We need 600 a year of the upright stops against which the hinged edges of a kiosk's side doors close, outdoors at -45 to +40 °C. Each is fixed to a steel jamb 60 mm deep and stands between the sill stop and the head stop, which each take 25 mm of the 1930 mm high doorway. Measured inward from the front of the jamb, the shut leaf's rim comes to 7 mm and must squeeze a glued foam strip, 20 mm wide and 10 mm thick, by 3 mm; wind of 0.5 kPa on half the width of a leaf adds 0.2 N per millimetre of height.

Squeezed by 3, the foam is 7 mm thick, so its seat must lie 7 + 7 = 14 mm behind the front of the jamb. An equal angle of 25 x 25 x 3 in S235 gives that seat with no folding. One leg lies on the jamb, from 14 to 39 mm deep, and is welded there. The other stands into the doorway and faces the leaf.

The 25 mm face holds the 20 mm strip with 5 mm to spare for gluing by hand. Wind hardly loads it: 0.2 N/mm on a lever of 22 mm bends the 3 mm leg with 0.2 x 22 / 1.5 = 3 MPa.

The length is 1930 - 2 x 25 = 1880 mm. Both ends are sawn square and butt against the sill and head stops, so the foam gets a continuous seat without mitred corners.

CAD program (build123d, mm):

```python
"""Side stop upright, drawn lying down: X runs along the jamb from mid-length, Y inward from the foam's seat (14 behind the jamb's front), Z from the jamb into the doorway."""

from functools import cache
from build123d import *

WALL_TOP = 2100
BASE_H = 60
TOP_H = 80
POST_TOP = WALL_TOP - TOP_H
HEADER_H = 30
SIDE_TOP = POST_TOP - HEADER_H
STOP = 25
STOP_T = 3


def angle(length, leg, t):
    """Angle along X, heel on the axis, legs toward +Y and +Z."""
    with BuildSketch(Plane.YZ) as section:
        Polygon((0, 0), (leg, 0), (leg, t), (t, t), (t, leg), (0, leg), align=None)
    extrude(section.sketch, amount=length / 2, both=True)


@cache
def make_side_stop_upright():
    with BuildPart() as part:
        angle(SIDE_TOP - BASE_H - 2 * STOP, STOP, STOP_T)
    return part.part


result = make_side_stop_upright()
```
